In a spring-balanced arm, the balancer's pull rod hooks on to a fixed point in the aluminium foot. I need that fixed point; 300 a year.

Datum is the floor of a pocket in the foot, with heights measured up from it. Below the floor the foot is 10.2 mm thick and has a 7 mm hole. The rod's eye carries a plain bush of 8 mm bore and 10 mm length, 10 mm outside, which must sit between heights 0.3 and 10.3 and swing through the arm's 80° of travel. The arm's cheek passes over the pocket at height 22.8 and turns with the arm. The pull is at most 880 N, square to the axis. The place can't be reached after assembly, so nothing may work loose.

The pull acts on one side only, so this is a cantilever. The bush's middle is 5.3 mm above the floor: 880 × 5.3 = 4,660 N mm. At the 7 mm root that is 136 MPa, which C45 steel takes without hardening. It is turned in one piece and blackened.

The lower 10 mm is 7.04 mm in diameter, a press fit in the foot, with a tapered lead. Above it the pin steps up to 7.96 mm for the bush. That step rests on the pocket's floor and sets the depth.

The running length is 10.6 mm, which leaves the bush 0.3 mm at each end. Then comes a 12 mm head, wide enough to hold the 10 mm bush. I carry it up to 21.8 mm, 1 mm below the cheek. If the press fit ever slackens, the pin can rise only that far.

The part in CadQuery (millimetres):

```python
"""Anchor pin."""

import cadquery as cq

POCKET_FLOOR = -5.3
ANCHOR_D = 8
ANCHOR_SEAT = 7
TUBE_D = 35
ANCHOR_L, ANCHOR_TOP = -2 * POCKET_FLOOR, TUBE_D / 2 - 1 - POCKET_FLOOR  # the head ends 1 short of the far cheek, which keeps it in
ANCHOR_OUT = [(ANCHOR_SEAT - 0.8, -10), (ANCHOR_SEAT + 0.04, -9), (ANCHOR_SEAT + 0.04, 0), (ANCHOR_D - 0.04, 0), (ANCHOR_D - 0.04, ANCHOR_L), (12, ANCHOR_L),
              (12, ANCHOR_TOP - 0.5), (11, ANCHOR_TOP)]
profile = [(0, -10), *ANCHOR_OUT, (0, ANCHOR_OUT[-1][1])]

result = (
    cq.Workplane("XZ")
    .polyline([(d / 2, z) for d, z in profile])
    .close()
    .revolve(360, (0, 0, 0), (0, 1, 0))
)
```
